A tracked cargo chassis stands on eight of these wheels, four inside each rubber track, so 2,400 are needed a year. Widths are from the track's middle.

The axle runs 62.5 mm above the track's inner face, which is flat out to ±54 mm. Two rows of guide horns stand on that face, 14 to 26 mm from the middle and 20 mm high; the wheel has to be steered by them without rubbing. Side plates leave ±57 mm. The wheel turns on two sealed 6204 bearings (20 × 47 × 14 mm) whose outer faces are at ±44 mm, at about 100 rpm. A single wheel may carry 4.5 kN over a stone, in mud and grit.

The horns decide the shape: two rims with a waist between them. Each rim is 20 mm wide and starts 32 mm from the middle, which leaves 6 mm beside the horns. The waist is 56 mm in diameter, so the horns' tips clear it by 14.5 mm. Overall the wheel is 125 mm in diameter and 104 mm wide, within both the track's flat and the side plates.

At 2,400 a year a foundry pattern pays, and cast iron resists grit well. The wheel is sand cast, with one core for the bore and a ring core for the waist. The webs are 4.5 mm thick and the rims taper from 4.5 to 4 mm, with 2° of draft and 3 mm radii. The thin rims have yet to be tested at 4.5 kN.

One straight bore of 46.98 mm holds both bearings tight, as their outer rings turn with the wheel. A circlip groove behind each sets its depth; the wall is thinnest there, 3.3 mm. A 10 mm hole passes through both webs.

The model, in CadQuery:

```python
"""Ground wheel."""

import math
import cadquery as cq

WHEEL_D, WHEEL_W, RIM_W, RIM_T, WEB_T, HUB_D, HUB_W = 125, 104, 20, 4.5, 4.5, 58, 88
WEB_HOLE_D = 10
WEB_HOLE_R = 41
CAST_R, CAST_DRAFT = 3, 2
WHEEL_BEARING = dict(bore=20, inner=28.6, outer=47, width=14)  # 6204
WHEEL_CLIP = dict(groove=49.5, width=1.85, thick=1.75, inside=41)  # DIN 472 47 x 1.75
WHEEL_BORE = 46.98  # N7 for the turning outer rings


def outline(points):
    """A face through (x, y) or (x, y, corner radius)."""
    drawn = [p[:2] for p in points]
    face = cq.Sketch().polygon([*drawn, drawn[0]])
    for x, y, radius in (p for p in points if len(p) == 3):
        face.vertices(cq.selectors.NearestToPointSelector((x, y, 0))).fillet(radius).reset()
    return face


def both_ends(points):
    """The upper half of a turned section, and its mirror image."""
    return points + [(p[0], -p[1], *p[2:]) for p in reversed(points) if p[1]]


def lean(depth):
    return depth * math.tan(math.radians(CAST_DRAFT))


def bearing_bore(hub_width):
    """One bore through the hub, with a circlip groove behind each bearing."""
    r, end, groove = WHEEL_BORE / 2, hub_width / 2, WHEEL_CLIP["groove"] / 2
    seat = end - WHEEL_BEARING["width"]
    back = seat - WHEEL_CLIP["thick"]
    front = back + WHEEL_CLIP["width"]
    return [(r, back), (groove, back), (groove, front), (r, front), (r, end - 0.5), (r + 0.5, end)]


def wheel_section(stock=0):
    """Half the section outside the bore, from the hub's end to the waist; stock is left for turning."""
    hub, rim, inside = HUB_D / 2, WHEEL_D / 2 + stock, WHEEL_D / 2 - RIM_T
    back = WHEEL_W / 2 - RIM_W
    web, edge, end = back + WEB_T, WHEEL_W / 2 + stock, HUB_W / 2 + stock
    rise = (edge - web, end - web)
    tread = [(rim - lean(RIM_W), edge), (rim, back)] if stock else [(rim - 1, edge), (rim, edge - 1), (rim, back)]
    return [(hub - lean(rise[1]), end), (hub, web, CAST_R), (inside, web, CAST_R), (inside + lean(rise[0]), edge), *tread, (hub - 1, back, CAST_R)]


wheel = (
    cq.Workplane("XZ")
    .placeSketch(outline(both_ends(bearing_bore(HUB_W) + wheel_section())))
    .revolve(360, (0, 0, 0), (0, 1, 0))
    .copyWorkplane(cq.Workplane("XY", origin=(0, 0, WHEEL_W / 2)))
    .pushPoints([(WEB_HOLE_R, 0)])
    .hole(WEB_HOLE_D)
)

result = wheel
```
